- Holds a PCIe card in a server's rear wall and closes its slot; 50,000 a year.
- Datum: x from the board's bracket edge inward, y up from the finger tips, z from the board's back toward its components.
- Standard full-height form, 0.86 mm thick: face 18.42 wide, centred on z 7.3, outer side at x −1.9; 120 from tongue tip to top flange, whose underside is at y 104.86; tongue 10.2 wide; fork slot 4.42 wide, 5.08 outside the face.
- Board 1.57 thick, with 3.2 holes at x 7.5, y 9.35 and 99.6, for M3 x 4 screws from the component side. Limit behind the board: 2.67.
- A port block of 74.8 x 11.4 passes through, centred on y 54.4, z 7.27. A foam ring of 78.2 x 15.6 presses on the inner face round it.
- Cable pull through one hole: 33 N outward, z 7.27.
- Warm air should escape where there is room.

The standard fixes most of the outline, so the work is in the ears, the window and the vents. DC01 steel bends easily and suits a progressive die; nickel keeps the face conductive for the foam.

Two ears, 8 mm wide, fold under the board's back. Plain 0.86 mm sheet would hold under two turns of an M3 thread. Collars extruded 1 mm further give 1.86 mm, still inside the 2.67 mm limit. Reliefs 1 mm wide beside each ear let it bend without tearing the face. The middle of the ear's sheet lies 7.7 mm off the pull's line and sees up to 33 x 7.7 / (8 x 0.86² / 6) = 258 MPa, which can make this steel yield, so it must be tested.

The window is 75.5 x 12.1 mm, 0.35 mm clear of the port block on every side. It leaves about 3 mm of face along each long edge for the foam to press on. Nineteen hexagonal vents, 2.6 mm across flats, fill the space above and below, and the face stays solid beside the ears' roots.

CAD program (FreeCAD, mm):

```python
"""Bracket."""

import FreeCAD as App
import Part
from FreeCAD import Vector
from math import radians, sin, cos, tan

CARD_T = 1.57
EAR_HOLES = [(7.5, 9.35), (7.5, 99.6)]
SHEET, BEND_R = 0.86, 0.5
BRACKET_X, BRACKET_Z, BRACKET_W, BRACKET_L = -1.9, 7.3, 18.42, 120  # outer face, centre line, width, length
FLANGE_Y, FLANGE_L, FLANGE_W, FLANGE_SHIFT = 104.86, 11.43, 19.05, 2.54
FORK_W, FORK_OUT, NOTCH_Z, NOTCH_DEPTH = 4.42, 5.08, (2.5, 5.6), 3.5
TONGUE_W, TONGUE_L, TONGUE_ANGLE = 10.2, 7.25, 5
EAR_W, EAR_X, RELIEF_W, RELIEF_Z, COLLAR_H = 8, 12, 1, 1, 1
VENT_AF, VENT_PITCH, VENT_COLUMN = 2.6, 3.9, 3.4
VENT_FIELDS = [(-0.4, 4), (94.8, 2)]  # first hole and holes in a column
CAGE_Y = 54.4
CAGE_H = 11.4
LIP_W = 74.8
LIP_PLAY = 0.35


def rounded(corners, placement=App.Placement()):
    """A polygon from (x, y) and (x, y, radius) corners."""
    points = [Vector(c[0], c[1], 0) for c in corners]
    outline = []
    for i, corner in enumerate(corners):
        point = points[i]
        if len(corner) == 2:
            outline.append((point,))
            continue
        radius = corner[2]
        back = (points[i - 1] - point).normalize()
        ahead = (points[(i + 1) % len(points)] - point).normalize()
        half = back.getAngle(ahead) / 2
        inward = (back + ahead).normalize()
        outline.append((point + back * (radius / tan(half)),
                        point + inward * (radius / sin(half) - radius),
                        point + ahead * (radius / tan(half))))
    edges = []
    for last, this in zip([outline[-1], *outline], outline):
        edges.append(Part.LineSegment(last[-1], this[0]).toShape())
        if len(this) == 3:
            edges.append(Part.Arc(*this).toShape())
    shape = Part.Face(Part.Wire(edges))
    shape.Placement = placement
    return shape


BACK_Z, FRONT_Z = BRACKET_Z - BRACKET_W / 2, BRACKET_Z + BRACKET_W / 2
TIP_Y, NECK_Y, INNER_X = FLANGE_Y - BRACKET_L, FLANGE_Y - BRACKET_L + TONGUE_L, BRACKET_X + SHEET
SHOULDER_Y, HEAD_Y, HEAD_Z = NECK_Y + (BRACKET_W - TONGUE_W) / 2, FLANGE_Y - BEND_R, FRONT_Z - FLANGE_SHIFT
FORK_X, FORK_Z, FLANGE_X = BRACKET_X - FORK_OUT, HEAD_Z - FLANGE_W, INNER_X - FLANGE_L
EAR_YS = [(y - EAR_W / 2, y + EAR_W / 2) for _, y in EAR_HOLES]
TONGUE = [(BACK_Z, SHOULDER_Y, 1), (BRACKET_Z - TONGUE_W / 2, NECK_Y, 1), (BRACKET_Z - TONGUE_W / 2, TIP_Y, 1.9),
          (BRACKET_Z + TONGUE_W / 2, TIP_Y, 1.9), (BRACKET_Z + TONGUE_W / 2, NECK_Y, 1), (FRONT_Z, SHOULDER_Y, 1)]
NECK = [(FRONT_Z, HEAD_Y - 2 - FLANGE_SHIFT, 1), (HEAD_Z, HEAD_Y - 2, 1)]
FLANGE = [(HEAD_Z, FLANGE_X, 1.9), (NOTCH_Z[1], FLANGE_X, 0.5), (NOTCH_Z[1], FLANGE_X + NOTCH_DEPTH, 0.5),
          (NOTCH_Z[0], FLANGE_X + NOTCH_DEPTH, 0.5), (NOTCH_Z[0], FLANGE_X, 0.5), (FORK_Z, FLANGE_X, 0.8),
          (FORK_Z, FORK_X - FORK_W / 2, 0.5), (BACK_Z + FORK_W / 2, FORK_X - FORK_W / 2, 2.2), (BACK_Z + FORK_W / 2, FORK_X + FORK_W / 2, 2.2),
          (FORK_Z, FORK_X + FORK_W / 2, 0.5), (FORK_Z, BRACKET_X - BEND_R - 0.2, 0.5), (RELIEF_Z, BRACKET_X - BEND_R - 0.2)]
WINDOW_AT, WINDOW = (CARD_T + CAGE_H / 2, CAGE_Y), (CAGE_H + 2 * LIP_PLAY, LIP_W + 2 * LIP_PLAY, 0.5)
VENTS = [(BRACKET_Z + column * VENT_COLUMN, y + (k + column % 2 / 2) * VENT_PITCH)
         for y, count in VENT_FIELDS for column in range(-1, 3) for k in range(count)]
VENTS = [(z, y) for z, y in VENTS  # solid beside the ears' roots
         if z >= BRACKET_Z or not any(low < y < high for low, high in EAR_YS)]

lean, turn = radians(TONGUE_ANGLE), BEND_R + SHEET

# section: tongue, face and top flange
x, y = BRACKET_X + SHEET / 2, FLANGE_Y + SHEET / 2
bend = BEND_R + SHEET / 2
setback = bend * tan(lean / 2)
tongue_end = Vector(x + TONGUE_L * sin(lean), NECK_Y - TONGUE_L * cos(lean), FORK_Z)
neck_start = Vector(x + setback * sin(lean), NECK_Y - setback * cos(lean), FORK_Z)
neck_middle = Vector(x + bend - bend * cos(lean / 2), NECK_Y + setback - bend * sin(lean / 2), FORK_Z)
neck_end = Vector(x, NECK_Y + setback, FORK_Z)
head_start = Vector(x, y - bend, FORK_Z)
head_middle = Vector(x - bend + bend * cos(radians(45)), y - bend + bend * sin(radians(45)), FORK_Z)
head_end = Vector(x - bend, y, FORK_Z)
path = Part.Wire([
    Part.LineSegment(tongue_end, neck_start).toShape(),
    Part.Arc(neck_start, neck_middle, neck_end).toShape(),
    Part.LineSegment(neck_end, head_start).toShape(),
    Part.Arc(head_start, head_middle, head_end).toShape(),
    Part.LineSegment(head_end, Vector(FLANGE_X, y, FORK_Z)).toShape(),
])
section = Part.Face(path.makeOffset2D(SHEET / 2).Wires).extrude(Vector(0, 0, FRONT_Z - FORK_Z))

# face
face_plane = App.Placement(Vector(BRACKET_X - BEND_R, 0, 0), App.Rotation(Vector(0, 1, 0), -90))  # x along Z, y along Y
through = Vector(3 * SHEET, 0, 0)
face = rounded([*TONGUE, *NECK, (HEAD_Z, FLANGE_Y + SHEET), (RELIEF_Z, FLANGE_Y + SHEET),
                (RELIEF_Z, EAR_YS[1][0]), (BACK_Z, EAR_YS[1][0])], face_plane).extrude(through)
reliefs = [
    rounded([(2 * BACK_Z - RELIEF_Z, low - RELIEF_W), (RELIEF_Z, low - RELIEF_W, 0.4),
             (RELIEF_Z, high + RELIEF_W, 0.4), (2 * BACK_Z - RELIEF_Z, high + RELIEF_W)], face_plane).extrude(through)
    for low, high in EAR_YS
]
(z, y), (width, length, radius) = WINDOW_AT, WINDOW
window = rounded([(z - width / 2, y - length / 2, radius), (z + width / 2, y - length / 2, radius),
                  (z + width / 2, y + length / 2, radius), (z - width / 2, y + length / 2, radius)],
                 face_plane).extrude(through)
vent_r = VENT_AF / cos(radians(30)) / 2
vents = [
    rounded([(z + vent_r * cos(radians(a)), y + vent_r * sin(radians(a))) for a in range(0, 360, 60)],
            face_plane).extrude(through)
    for z, y in VENTS
]
face = face.cut([*reliefs, window, *vents])

# forked flange
flange_plane = App.Placement(Vector(0, FLANGE_Y, 0), App.Rotation(Vector(1, 1, 1), -120))  # x along Z, y along X
flange = rounded([(HEAD_Z, BRACKET_X - BEND_R), *FLANGE, (RELIEF_Z, BRACKET_X - BEND_R)],
                 flange_plane).extrude(Vector(0, SHEET, 0))
bracket = face.fuse(flange).common(section)

for x, y in EAR_HOLES:
    root_plane = App.Placement(Vector(0, y - EAR_W / 2, 0), App.Rotation(Vector(1, 0, 0), 90))  # x along X, y along Z
    root = rounded([(BRACKET_X, RELIEF_Z), (BRACKET_X, -SHEET, turn), (x, -SHEET), (x, 0),
                    (INNER_X, 0, BEND_R), (INNER_X, RELIEF_Z)], root_plane).extrude(Vector(0, EAR_W, 0))
    ear = rounded([(x, y - EAR_W / 2), (EAR_X, y - EAR_W / 2, 1.2),
                   (EAR_X, y + EAR_W / 2, 1.2), (x, y + EAR_W / 2)]).extrude(Vector(0, 0, -SHEET))
    bracket = bracket.fuse(root).fuse(ear)
bracket = bracket.removeSplitter()

# extruded collars, tapped M3
collars = [Part.makeCylinder((3 + SHEET) / 2, COLLAR_H, Vector(x, y, -SHEET - COLLAR_H)) for x, y in EAR_HOLES]
bores = [Part.makeCylinder(3 / 2, COLLAR_H + SHEET, Vector(x, y, -SHEET - COLLAR_H)) for x, y in EAR_HOLES]
result = bracket.fuse(collars).removeSplitter().cut(bores)
Part.show(result)
```
